This part is the hinge barrel of a robot's swinging wheel arm. The arm is an 8 mm steel plate; its inner face is the datum, and outward is positive.

A fixed 20 mm pin runs through the barrel from the inside. Two flanged bronze bushes carry it: 23 mm outside, 20 long, with flanges 30 mm across that need a flat seat at each end. The wheels' load acts 54 mm out from the datum and reaches 2.18 kN over bumps. The arm swings 4.3 degrees each way.

A 150 mm wheel turns close by, its axle 95 mm ahead of the pin and 35 mm below it. The robot's skin is 111 mm out. Floors may be dusty. The customer needs 100 a year.

The load should fall between the two bushes; then both push the same way and neither is levered. With the inner end flush with the arm's inner face and a length of 80 mm, the bushes' middles lie at 10 and 70 mm, either side of the load at 54. The outer one takes 2180 x 44/60 = 1,600 N, which is 4 MPa on 20 x 20 mm.

The outside is 32 mm. After the 0.5 mm chamfers, 31 mm of flat end remains for the 30 mm flanges, and the wall round the bushes is 4.5 mm. The wheel's rim passes 26 mm from the pin's axis, so 10 mm stays free.

I turn it from S235 bar, which welds to the arm. The 23 mm bore is reamed after welding, so that both bushes are in line.

The model, in CadQuery:

```python
"""Arm boss."""

import cadquery as cq

LEAD_IN = 0.5
BUSH_D = 23
BOSS_D = 32
ARM_BOSS_L = 80

boss = (
    cq.Workplane("XY")
    .circle(BOSS_D / 2)
    .circle(BUSH_D / 2)
    .extrude(ARM_BOSS_L)
    .edges("%CIRCLE")
    .chamfer(LEAD_IN)
)

result = boss
```
